A thin tube brings a robot joint's output angle to an encoder at the rear. Its far end needs a support that keeps it on the joint's axis. The links' loads are carried elsewhere; this part only stops the tube from wandering.

Heights start at the encoder board's underside. The tube's ball bearing is 23 mm across and 4 mm high, starting at 0. The board is 1.6 mm thick and takes the lower part of the bearing in its own hole. Your part lies on the board, and a flat spring-steel sheet, 0.91 mm thick, lies on your part. The sheet's middle reaches over the bearing's turning inner ring and must not touch it. Three M3 screws go down through all three into posts at radius 49, at 48°, 168° and 288°. Hexagonal pillars, 5.5 mm across flats, stand at the same radius 12° further round and must not be touched. Chips rise 0.9 mm from the board near radius 31 at 0°, 120° and 240°, and a connector rises 1.8 mm near radius 36 at 215°.

Yearly need: 2,400.

Three arms reach the three posts and leave the board's chips and connector free, which a full disc would cover. The outline is laser-cut from 3.04 mm 5052-H32 plate. A laser edge is not true enough for a bearing, so the centre hole is bored afterwards to 23.02 mm.

With 1.6 mm of the bearing in the board, 2.4 mm is left for this part to hold. The plate stands 0.64 mm above the bearing, which keeps the spring-steel sheet off it. A small chamfer underneath leads the bearing in.

The middle is 31 mm across, a 4 mm wall round the bearing. The arms are 6.3 mm wide, which keeps almost 4 mm from the pillars, and they meet the middle in 3 mm fillets. The screw holes are 3.2 mm, so there is little sideways play before the screws clamp.

The part in FreeCAD (millimetres):

```python
"""Large bearing spider."""

import math

import FreeCAD as App
import Part
from FreeCAD import Vector

EDGE = 0.3
BEARING_PLAY = 0.02
PILLAR_ANGLES = (60, 180, 300)
SPIDER, SPIDER_WALL = 3.04, 4


class Large:
    tube_bearing_d = 23
    post, post_r, post_turn, post_flats = 3, 49, -12, 5.5


Large.post_angles = [angle + Large.post_turn for angle in PILLAR_ANGLES]
UP = Vector(0, 0, 1)


def eared_disc(s, r, bore, height):
    ear = s.post_flats / 2 + 0.4
    fillet = 3

    # one ear along +x, with the fillets at its root and the disc's arc up to the next ear
    centre = Vector(math.sqrt((r + fillet) ** 2 - (ear + fillet) ** 2), ear + fillet, 0)
    root = centre * (r / (r + fillet))
    side = Vector(centre.x, ear, 0)
    middle = centre + ((root - centre) + (side - centre)).normalize() * fillet
    low_root, low_middle, low_side = [Vector(p.x, -p.y, 0) for p in (root, middle, side)]
    end, low_end = Vector(s.post_r, ear, 0), Vector(s.post_r, -ear, 0)
    rim = Vector(r * math.cos(math.radians(60)), r * math.sin(math.radians(60)), 0)
    next_root = App.Rotation(UP, 120).multVec(low_root)
    third = [
        Part.Arc(low_root, low_middle, low_side).toShape(),
        Part.LineSegment(low_side, low_end).toShape(),
        Part.Arc(low_end, Vector(s.post_r + ear, 0, 0), end).toShape(),
        Part.LineSegment(end, side).toShape(),
        Part.Arc(side, middle, root).toShape(),
        Part.Arc(root, rim, next_root).toShape(),
    ]

    outline = Part.Wire([e.rotated(Vector(), UP, a) for a in s.post_angles for e in third])
    disc = Part.Face(outline).extrude(UP * height)
    holes = [Part.makeCylinder(bore / 2, height + 2, Vector(0, 0, -1))]
    for a in s.post_angles:
        hole = Part.makeCylinder(s.post / 2 + 0.1, height + 2, Vector(s.post_r, 0, -1))
        holes.append(hole.rotated(Vector(), UP, a))
    return disc.cut(holes)


def make_bearing_spider(s):
    """It holds the bearing at the output tube's end, which also centres the output encoder's stator.

    z = 0 is its underside, on top of the encoder board: 1.6 in the brief's heights.
    """
    bore = s.tube_bearing_d + BEARING_PLAY
    spider = eared_disc(s, s.tube_bearing_d / 2 + SPIDER_WALL, bore, SPIDER)
    return spider.cut(Part.makeCone(bore / 2 + EDGE, bore / 2, EDGE))


result = make_bearing_spider(Large)
Part.show(result)
```
